Wires pass through the middle of a greased robot elbow joint. They need a lining that keeps them clean and off the turning parts.

Lengths run from the outer face of the link arm's wall:

1. The wall is aluminium, 14 mm thick, with a 28 mm bore. The lining is held there and nowhere else.
2. From there it passes through a gearbox sleeve of 30 mm bore, which turns at up to 1,400 rpm.
3. At 97 to 104 mm a lip seal for a 28 mm shaft, mounted in the arm, runs on it at 45 rpm. The arm's wall ends at 107 mm.
4. The wires form a bundle of 11 mm that twists as the joint moves; a plastic bush with a wall of about 1 mm is glued into each end. Its head, 28 mm across and 2.5 mm thick, stays outside, and its outer edge is rounded by 1.1 mm.
5. The joint may warm by 50 K.

Make 1,000 a year.

The seal and the sleeve settle the outside: 28 mm, which leaves 1 mm all round inside the turning sleeve. The lip seal needs a smooth, round track, and at 45 rpm an unhardened one will do, so I choose steel C45, turned from drawn tube and ground outside. Aluminium would wear under the lip.

The first 14 mm are ground to 28.06 mm for a press fit. Warming by 50 K opens the aluminium bore about 0.016 mm more than the steel grows, so 0.044 mm of grip remains. No screw or shoulder is needed.

A bore of 24 mm leaves a 2 mm wall and, inside the bushes, about 22 mm for the 11 mm bundle to twist in. At 107 mm long, the tube passes the seal by 3 mm and ends flush with the arm's wall. Chamfers at the ends start the press fit and let the bushes in. They are too small to open the seal's lip, which is about 26.8 mm wide when free: the tube's end is still 27 mm across. So the bush at that end is glued in before the tube enters the seal, and its rounded head, 25.8 mm across at the tip, leads the way.

The part in CadQuery (millimetres):

```python
"""A3 cable tube."""

import cadquery as cq

ELBOW_REDUCER = dict(out=35, room=48, wall=10, tube=(28, 24))
ELBOW_HUB = dict(wall=14)
A3_SEAT_Z = 60

HOOD_FLOOR = A3_SEAT_Z - ELBOW_REDUCER["room"] - ELBOW_REDUCER["wall"]
PRESS = 0.06


def cable_tube_shape(unit, seat_l, length):
    """z = 0 is the pressed end; the lip seal runs on the other."""
    d, bore = unit["tube"]
    return (
        cq.Workplane("XY")
        .circle((d + PRESS) / 2)
        .extrude(seat_l)
        .faces(">Z")
        .workplane()
        .circle(d / 2)
        .extrude(length - seat_l)
        .faces("<Z or >Z")
        .edges()
        .chamfer(0.5)
        .faces(">Z")
        .workplane()
        .hole(bore)
        .faces("<Z or >Z")
        .edges(cq.selectors.RadiusNthSelector(0))
        .chamfer(0.8)
    )


A3_TUBE_Z = A3_SEAT_Z + ELBOW_REDUCER["out"] + ELBOW_HUB["wall"]

result = cable_tube_shape(ELBOW_REDUCER, ELBOW_HUB["wall"], A3_TUBE_Z - HOOD_FLOOR)
```
